A cable conduit leaves a robot's turret and loops up to its swinging arm. This part holds the conduit's end.
- It stands on a flat machinable iron surface, the datum, which can be drilled and tapped.
- The conduit ends in a plastic gland with an M50 x 1.5 thread, 12 mm long, and a locknut 57 mm across flats and 6 mm thick. The gland's axis is level, 73 mm above the datum.
- The moving loop pulls on the gland with up to 200 N along its axis, in either direction, with every stroke of the arm.
- Gland and nut go on after the part has been screwed down, from opposite sides.
- Dusty hall, paint to match the castings.
- One per robot, 200 robots a year.

A flat seat and an upright gland call for a simple angle. I cut it from 4 mm S235 and bend it once on an inside radius of 4 mm, which needs no tooling of its own at this volume.

The upright leg has a 50.5 mm hole at 73 mm. Leg and nut take 10 of the thread's 12 mm. The nut is 66 mm across its corners, so the leg is 70 mm wide and rises to 110 mm, 37 above the axis, and backs the nut all round.

The loop's pull bends the leg at its root: 200 x 73 = 14.6 N m on 70 x 4 mm gives 78 MPa, a third of the steel's yield.

The foot points away from the conduit and has two 6.6 mm holes, 40 mm apart, for M6 screws. They stand 24 mm from the leg, so a key reaches them before the gland goes in.

The part in OpenSCAD (millimetres):

```openscad
// Gland bracket.

$fn = 96;

CLEAR_M6 = 6.6;
GLAND_RISE = 73;
GLAND_THREAD = 50;
GLAND_W = 70;
GLAND_T = 4;
GLAND_LEGS = [32, 110];
GLAND_HOLES = [[-20, 20], [20, 20]];
eps = 0.01;

function arc(centre, radius, from, to, steps = $fn / 4) =
    [for (k = [0:steps])
        let (a = from + (to - from) * k / steps)
        centre + radius * [cos(a), sin(a)]];

module angle_profile(t, foot, leg) {
    bend = [0, 2 * t];
    polygon(concat(
        [[foot, 0], [foot, t]],
        arc(bend, t, 270, 180),
        [[-t, leg], [-2 * t, leg]],
        arc(bend, 2 * t, 180, 270)
    ));
}

module bracket(width, t, foot, leg) {
    difference() {
        rotate([90, 0, 90])
            linear_extrude(width, center = true)
                angle_profile(t, foot, leg);

        for (at = GLAND_HOLES)
            translate([at[0], at[1], -eps])
                cylinder(d = CLEAR_M6, h = t + 2 * eps);

        translate([0, -t + eps, GLAND_RISE])
            rotate([90, 0, 0])
                cylinder(d = GLAND_THREAD + 0.5, h = t + 2 * eps);
    }
}

bracket(GLAND_W, GLAND_T, GLAND_LEGS[0], GLAND_LEGS[1]);
```
